- Carries all units of a bench instrument; closes its sides and rear. x from the middle, y from the front, z from the bench, mm.
- Base: rim z=14; screws (-152,40) (-75,120) (70,114) (-60,388) (120,388).
- Units on the floor, M4: (-138,216) (-138,296) (86,216) (115,285) (93,116) (93,186) (151,116) (-120,45) (-35,75) (-150,160) (-35,160) (35,80) (70,80).
- Through the floor: drain, 8, (15,40); grommet, 20, (-120,412); earth stud (-88,389).
- Side panels, x=±162.5: 14 wide snaps at y=36/185/400 enter at z=21–24 and catch below; screws (y,z) right (28,167) (225,167) (378,167), left (212,75) (278,167) (378,167).
- Cover snaps: y=42/300/400, down to z=169.
- Bulkhead, both sides: (342,30) (342,160).
- Lid, underside z=183.8, M3: (155,70) (155,260) (-155,215) (-155,260); rear (±100,176).
- Rear, y=429: inlet 27.5×32 (-127,48), M3 ±20; supply (10±75,80±25); board (±135,139.5); RJ45 17×17 at x=-110/-88, nine-pin 32.5×16 at x=-45/0, from z=151 up; cooling air.
- Hands enter left: y<194, z>46.
- Tray base passes over the left side: underside z=27.6, out to x=-165.5, y=13–201.
- Lid load 250 N; 3,000 yearly.

The case has many holes and few bends, and 3,000 a year don't pay for a press tool, so it is laser cut and bent from 1.2 mm galvanised steel. The steel also earths the metal units screwed to it.

Floor and sides form a trough, and the rear wall folds up from the floor between them. The left side drops to z = 27.3 as far back as y = 204, which leaves the hand opening free and lets the tray base pass over it with 0.3 mm to spare. Four tabs, 20 mm wide, fold in at the top and carry the lid at 183.8.

M4 would find fewer than two turns of thread in 1.2 mm, so the floor has 5.4 mm holes for press nuts, and the tabs 4.2 mm ones for M3. Slots 15 mm wide take the panels' 14 mm snaps, and notches in the upper edges clear those of the cover. Twenty slots of 22 by 4 mm let the air through the rear wall, whose outer edges are broken by 0.2 mm for the hands that plug in cables. The left side's upright edge at y = 204 stands bare only 10 mm behind the hand opening and would cut a finger if it were left sharp, so both its corners are broken by 0.2 mm too.

The part in FreeCAD (millimetres):

```python
"""Case."""

import math

import FreeCAD as App
import Part
from FreeCAD import Vector

WIDTH = 345
HEIGHT = 200
HALF = WIDTH / 2
STEP = 10  # top cover and base step in by this much from the side panels
INNER = HALF - STEP
SHOULDER, PLINTH = 185, 14  # top of the side panels, top of the base
SNAP_W = 14
SNAP_L = 12
TOP_SNAPS = (42, 300, 400)
PANEL_SNAPS = (36, 185, 400)
OPENING_Y = 194
SHEET, EDGE_BREAK = 1.2, 0.2  # cut edges that a hand can meet are brushed off so far
CASE_FRONT, CASE_REAR, CASE_WALL_TOP, LOW_WALL_TOP = 22, 429, 172, 27.3
PLATE_Z = SHOULDER - SHEET
BASE_SCREWS = [(-152, 40), (-75, 120), (70, 114), (-60, 388), (120, 388)]
PANEL_SCREWS, PANEL_SLOT = {1: [(28, 167), (225, 167), (378, 167)], -1: [(212, 75), (278, 167), (378, 167)]}, (20.8, 24.2)
BULKHEAD_SCREWS = [(342, 30), (342, 160)]
CASE_TABS = [(155, 70), (155, 260), (-155, 215), (-155, 260)]
REAR_SCREWS = [(-100, 176), (100, 176)]
GROMMET_D = 20
FLOOR_GROMMET = (-120, 412)
SUPPLY_AT = (10, 80)
SUPPLY_HOLES = [(x, y) for x in (-75, 75) for y in (-25, 25)]
INLET_AT, INLET_CUT, INLET_SCREWS = (-127, 48), (27.5, 32), (-20, 20)  # IEC 60320 C14
EARTH_STUD = (-88, 389)
BOARD_SIZE = (300, 86)
BOARD_Z = 150
CAN_SOCKETS, SERIAL_SOCKETS = (-110, -88), (-45, 0)  # RJ45 and nine-pin D-sub
BLOCK_W = 8
BLOCK_HOLE = 10.5
BOARD_SCREWS = [(x, (BOARD_SIZE[1] - BLOCK_W) / 2) for x in (-135, 135)]
TRAY_BASE_SCREWS = [(-120, 45), (-35, 75), (-150, 160), (-35, 160)]
PAN_SCREWS = [(35, 80), (70, 80)]
PAN_DRAIN = (15, 40)
FRAME_SCREWS = [(-138, 216), (-138, 296), (86, 216), (115, 285)]
SAMPLING_SCREWS = [(93, 116), (93, 186), (151, 116)]
RIGHT = Vector(1, 0, 0)
REAR = Vector(0, 1, 0)
UP = Vector(0, 0, 1)


def rect(u0, u1, v0, v1, radius):
    """Cutter for a rectangular opening with rounded corners in the rear wall."""
    corners = [(u0, v0), (u1, v0), (u1, v1), (u0, v1)]
    return outline([(Vector(u, CASE_REAR, v), radius) for u, v in corners]).extrude(REAR * SHEET)


def slot(x, z, length, width):
    """Cutter for a level slot in the rear wall."""
    r = width / 2
    e = length / 2 - r
    a, b = Vector(x - e, CASE_REAR, z - r), Vector(x + e, CASE_REAR, z - r)
    c, d = Vector(x + e, CASE_REAR, z + r), Vector(x - e, CASE_REAR, z + r)
    wire = Part.Wire([
        Part.LineSegment(a, b).toShape(),
        Part.Arc(b, Vector(x + e + r, CASE_REAR, z), c).toShape(),
        Part.LineSegment(c, d).toShape(),
        Part.Arc(d, Vector(x - e - r, CASE_REAR, z), a).toShape(),
    ])
    return Part.Face(wire).extrude(REAR * SHEET)


def discs(points, d, way):
    """Cutters for round holes through the sheet."""
    return [Part.makeCylinder(d / 2, SHEET, p, way) for p in points]


def outline(corners):
    """A polygon with square corners, each given as a point and its radius."""
    edges = []
    for i, (p, r) in enumerate(corners):
        before, r_before = corners[i - 1]
        after = corners[(i + 1) % len(corners)][0]
        a = (before - p).normalize()
        b = (after - p).normalize()
        edges.append(Part.LineSegment(before - a * r_before, p + a * r).toShape())
        if r:
            middle = p + (a + b) * (r * (1 - math.sqrt(0.5)))
            edges.append(Part.Arc(p + a * r, middle, p + b * r).toShape())
    return Part.Face(Part.Wire(edges))


def strip(points, t, way, length):
    """A sheet given by the middle line of its section, bent square at an inside radius of t."""
    ways = [(b - a).normalize() for a, b in zip(points, points[1:])]
    sides = {1: [], -1: []}
    for p, a, b in zip(points, ways[:1] + ways, ways + ways[-1:]):
        turn = round(a.cross(b).dot(way))
        shift = way.cross(a + b if turn else a) * (t / 2)
        for side in sides:
            sides[side].append((p + shift * side, 0 if not turn else t if turn == side else 2 * t))
    return outline(sides[-1] + sides[1][::-1]).extrude(way * length)


def across_snaps(places, low, high, x, more=0):
    """Boxes through a side wall as wide as the snaps, and more on each side."""
    width = SNAP_W + 2 * more
    return [Part.makeBox(SHEET, width, high - low, Vector(x, u - width / 2, low)) for u in places]


TOP_CATCH = SHOULDER - SNAP_L
FLOOR_NUTS = FRAME_SCREWS + SAMPLING_SCREWS + TRAY_BASE_SCREWS + PAN_SCREWS
CLINCH_HOLE = {3: 4.2, 4: 5.4}
REAR_VENTS = [(-127, z) for z in range(82, 132, 8)] + [(130, z) for z in range(34, 132, 8)]


def bent_case():
    side, floor, rear = INNER - SHEET / 2, PLINTH + SHEET / 2, CASE_REAR + SHEET / 2
    flat = INNER - 2 * SHEET
    section = [(-side, CASE_WALL_TOP), (-side, floor), (side, floor), (side, CASE_WALL_TOP)]
    case = strip([Vector(x, CASE_FRONT, z) for x, z in section], SHEET, REAR, CASE_REAR - SHEET - CASE_FRONT)
    section = [(CASE_REAR - 10, floor), (rear, floor), (rear, PLATE_Z - SHEET)]
    sheets = [strip([Vector(1 - flat, y, z) for y, z in section], SHEET, RIGHT, 2 * (flat - 1))]
    for x, y in CASE_TABS:
        s = math.copysign(1, x)
        section = [(s * side, CASE_WALL_TOP - 5), (s * side, PLATE_Z - SHEET / 2), (x - s * 5, PLATE_Z - SHEET / 2)]
        sheets.append(strip([Vector(u, y - 10, z) for u, z in section], SHEET, REAR, 20))
    case = case.multiFuse(sheets).removeSplitter()

    # hand opening; breaks both corners of the upright edge behind it
    y = OPENING_Y + 10
    x0, x1 = -INNER, SHEET - INNER
    points = [(x0, 0), (x1, 0), (x1, y + EDGE_BREAK), (x1 - EDGE_BREAK, y), (x0 + EDGE_BREAK, y), (x0, y + EDGE_BREAK), (x0, 0)]
    opening = Part.Face(Part.makePolygon([Vector(u, v, LOW_WALL_TOP) for u, v in points]))
    case = case.cut(opening.extrude(UP * (HEIGHT - LOW_WALL_TOP)))

    # tabs and floor
    openings = discs([Vector(x, y, PLATE_Z - SHEET) for x, y in CASE_TABS], CLINCH_HOLE[3], UP)
    for places, d in (
        (FLOOR_NUTS, CLINCH_HOLE[4]),
        (BASE_SCREWS, 3.4),
        ([PAN_DRAIN], 8),
        ([FLOOR_GROMMET], GROMMET_D),
        ([EARTH_STUD], 4),
    ):
        openings += discs([Vector(x, y, PLINTH) for x, y in places], d, UP)
    case = case.cut(openings)

    # side walls
    openings = []
    for s, x in ((-1, -INNER), (1, INNER - SHEET)):
        openings += discs([Vector(x, y, z) for y, z in PANEL_SCREWS[s] + BULKHEAD_SCREWS], 3.4, RIGHT)
        openings += across_snaps(PANEL_SNAPS, *PANEL_SLOT, x, 0.5)
        openings += across_snaps(TOP_SNAPS, TOP_CATCH - 5, HEIGHT, x, 1)
    case = case.cut(openings)

    # rear wall
    x, z = INLET_AT
    openings = [rect(x - INLET_CUT[0] / 2, x + INLET_CUT[0] / 2, z - INLET_CUT[1] / 2, z + INLET_CUT[1] / 2, 2)]
    for places, d in (
        ([(x + u, z) for u in INLET_SCREWS] + REAR_SCREWS, CLINCH_HOLE[3]),
        ([(SUPPLY_AT[0] + u, SUPPLY_AT[1] + v) for u, v in SUPPLY_HOLES], 4.5),
        ([(u, BOARD_Z - BLOCK_HOLE) for u, _ in BOARD_SCREWS], 3.4),
    ):
        openings += discs([Vector(u, CASE_REAR, v) for u, v in places], d, REAR)
    openings += [slot(u, v, 22, 4) for u, v in REAR_VENTS]
    for places, w, h in ((CAN_SOCKETS, 17, 17), (SERIAL_SOCKETS, 32.5, 16)):
        openings += [rect(u - w / 2, u + w / 2, BOARD_Z + 1, BOARD_Z + 1 + h, 1) for u in places]
    return case.cut(openings).removeSplitter()


piece = bent_case()

back = [face for face in piece.Faces if abs(face.CenterOfMass.y - CASE_REAR - SHEET) < 0.001][0]
bend_top = PLINTH + 2 * SHEET
edges = [edge for edge in back.Edges if not edge.isClosed() and edge.CenterOfMass.z > bend_top + 0.01]

result = piece.makeChamfer(EDGE_BREAK, edges)
Part.show(result)
```
